- Slides in a square aluminium tube, bore 28 to 28.2 mm, and passes force between a wire rope and a coil spring. One sits at each end of the spring, so a machine has two; 80 a year.
- Datum: the tube's axis.
- Spring: 25 outside, 19.4 inside. A lighter one, 22 outside, pushes on the back of one shuttle with up to 22 N.
- Ropes: 1.5 mm, 2.5 mm either side of the axis. One ends here in a swaged stop, 5 mm across and 5 long, and pulls with up to 272 N toward the spring. The other may pass straight through.
- The ropes come with both ends already made up, so they can't be threaded through a hole.
- The rope can go slack by 10 mm, and its stop must not fall out.
- A 6 x 3 mm magnet must face one wall of the tube, to trip a sensor.
- Strokes of up to 80 mm, no lubrication.

Made-up ropes decide the shape: a slot 2 mm wide, open at one edge, lets both be laid in from the side. It runs past the centre to the rope that ends here, whose stop then drops into a 5.2 mm seat from the back. The seat is 11 mm deep, so with 10 mm of slack the stop is still 1 mm inside.

Acetal slides dry on aluminium and is easily milled. The block is 27.6 mm square, 0.2 mm clear a side, and 12 thick, with an 18.5 mm pilot, 4 high, for the spring. Under the stop 5 mm of material remains. The slot leaves the stop about 13 mm² to bear on, so 272 N makes 21 MPa, about a third of acetal's yield.

The magnet presses into a 5.9 mm pocket, 3.5 deep, and the tube's wall shuts it in. Turned end for end, the same piece serves the other end of the spring.

CAD program (build123d, mm):

```python
"""Shuttle."""

from build123d import *

UP = (0, 0, 1)
DOWN = (0, 0, -1)
FAR = (0, 1, 0)
ON, UNDER = (Align.CENTER, Align.CENTER, Align.MIN), (Align.CENTER, Align.CENTER, Align.MAX)
ROPE_OFFSET = 2.5
ROPE_SLOT = 2
STOP_D = 5
STOP_SEAT = 11  # the rope can go slack by 10, and its stop stays in the shuttle
TUBE = 32
TUBE_WALL = 2
SLIDING = TUBE / 2 - TUBE_WALL - 0.2  # half the height of what goes into the tube
SHUTTLE = 12
SHUTTLE_PILOT = 4
SERIES_D = 25
SERIES_WIRE = 2.8
PILOT_D = SERIES_D - 2 * SERIES_WIRE - 0.9
MAGNET_SEAT = 5.9  # grips a 6 mm magnet in acetal


def at(point, way=UP, across=None):
    """A place whose z points the given way."""
    return Location(Plane(point, x_dir=across, z_dir=way))


def facing(way, points):
    return Locations(*[at(point, way) for point in points])


def drilled(d, depth):
    Cylinder(d / 2, depth, align=UNDER, mode=Mode.SUBTRACT)


with BuildPart() as shuttle:
    with BuildSketch():
        RectangleRounded(2 * SLIDING, 2 * SLIDING, 2)
    extrude(amount=-SHUTTLE)
    Cylinder(PILOT_D / 2, SHUTTLE_PILOT, align=ON)
    with facing(DOWN, [(-ROPE_OFFSET, 0, -SHUTTLE)]):
        drilled(STOP_D + 0.2, STOP_SEAT)
    with BuildSketch(Plane.XY.offset(SHUTTLE_PILOT)):
        SlotCenterPoint((SLIDING, 0), (-ROPE_OFFSET, 0), ROPE_SLOT)  # its own rope is laid in first, then the one that passes
    extrude(amount=-SHUTTLE - SHUTTLE_PILOT, mode=Mode.SUBTRACT)
    with facing(FAR, [(0, SLIDING, -SHUTTLE / 2)]):
        drilled(MAGNET_SEAT, 3.5)  # for the magnet that trips a reed sensor; the tube's wall shuts it in

result = shuttle.part
```
